Job: the bar at the top of a leaning blanket rack that rests against the wall and keeps the rack from being pulled over. Quantity: 20,000 a year.

All positions are from the middle of its wall face. Two arms, 30 mm square, end 20 mm in front of that face, centred 235 mm to the left and right. Each takes a 5 x 50 mm countersunk screw (10 mm head, 90°) on its axis, driven from the wall side, which should enter the arm by 28 mm or more. No head may touch the wall.

The wall carries two pan-head screws, 4 mm in the shank, with heads 8 mm across and 3.1 mm high and 4.5 mm free under them. They sit 200 mm to the left and right, and 3 mm above the datum once the rack stands on its feet. The rack is lifted by up to 10 mm to go on. The wall screws must not take its weight.

A 100 N pull into the room may fall on one wall screw. The bar may be up to 40 mm high. Expect damp air.

The gap to the arms sets the thickness at 20 mm. A height of 30 mm matches the arms, and 500 mm of length covers both of them. I use laminated bamboo, sawn to length, routed from the wall side in one set-up, then varnished.

The arm screws pass through 5.5 mm holes, with seats that sink the heads 0.5 mm. They enter the arms by 30.5 mm.

Each wall screw gets a keyhole: a 10 mm entry below, a 5 mm neck above, and behind a 4 mm lip an undercut 9.5 mm wide and 4 mm deep. An 8 mm lift brings the entry over the head. Once the rack is down, the shank stops 2.5 mm short of the slot's end, so the feet carry the weight.

Under 100 N, one head bears on about 13 mm² of lip at 7.7 MPa. The grain runs along the bar, out of the lips' roots, which suits their bending. Behind the undercut 12 mm of wood remains, and about 5 mm above and below it.

The part in OpenSCAD (millimetres):

```openscad
/*
Crossbar. Lies across the ends of both arms and bears on the wall.

The origin is the middle of the bar, 10 mm in front of the middle of its wall face; y runs to the wall and z up.
*/

$fn = 96;

WIDTH = 500;
RAIL = 30; // square stock of rails and arms
EDGE_R = 2; // long edges; the sawn ends are eased in sanding and drawn sharp
BAR_THICK = 20; // the crossbar is as high as the arms
SCREW_D = 5; // countersunk wood screw 5 x 50 with a cross recess
HEAD_D = 2 * SCREW_D;
HEAD_SINK = 0.5; // keeps the crossbar's screw heads off the wall
CLEARANCE_D = 5.5;
KEYHOLE_PITCH = 400;
KEYHOLE_D = 10; // lets the head in
KEYHOLE_DROP = 10; // upright and across the grain; the feet stay on the floor and carry the weight
KEYHOLE_NECK = 5;
KEYHOLE_LIP = 4;
UNDERCUT_WIDTH = 9.5;
UNDERCUT_HEIGHT = 4;
LEFT = -1;
RIGHT = 1;
SIDE_X = (WIDTH - RAIL) / 2;
KEYHOLE_DEPTH = KEYHOLE_LIP + UNDERCUT_HEIGHT;
EPS = 0.01;

// places cutters on the wall face; their z runs into the wood and their y upward
module back() {
    translate([0, BAR_THICK / 2, 0])
        rotate([90, 0, 0])
            children();
}

module bar() {
    rotate([90, 0, 90])
        linear_extrude(WIDTH, center = true)
            offset(r = EDGE_R)
                offset(delta = -EDGE_R)
                    square([BAR_THICK, RAIL], center = true);
}

module screw_hole() {
    sink_r = HEAD_D / 2 + HEAD_SINK;
    translate([0, 0, -EPS]) {
        cylinder(h = BAR_THICK + 2 * EPS, d = CLEARANCE_D);
        cylinder(h = sink_r + EPS, r1 = sink_r + EPS, r2 = 0);
    }
}

// upright slot, as long as the drop between its end centres
module slot(width) {
    hull()
        for (end = [-1, 1])
            translate([0, end * KEYHOLE_DROP / 2])
                circle(d = width);
}

module keyhole() {
    translate([0, 0, -EPS])
        linear_extrude(KEYHOLE_DEPTH + EPS) {
            slot(KEYHOLE_NECK);
            translate([0, -KEYHOLE_DROP / 2])
                circle(d = KEYHOLE_D);
        }
    translate([0, 0, KEYHOLE_LIP])
        linear_extrude(UNDERCUT_HEIGHT)
            slot(UNDERCUT_WIDTH);
}

difference() {
    bar();
    back()
        for (side = [LEFT, RIGHT]) {
            // screwed to the arms from the wall side
            translate([side * SIDE_X, 0, 0])
                screw_hole();
            translate([side * KEYHOLE_PITCH / 2, 0, 0])
                keyhole();
        }
}
```
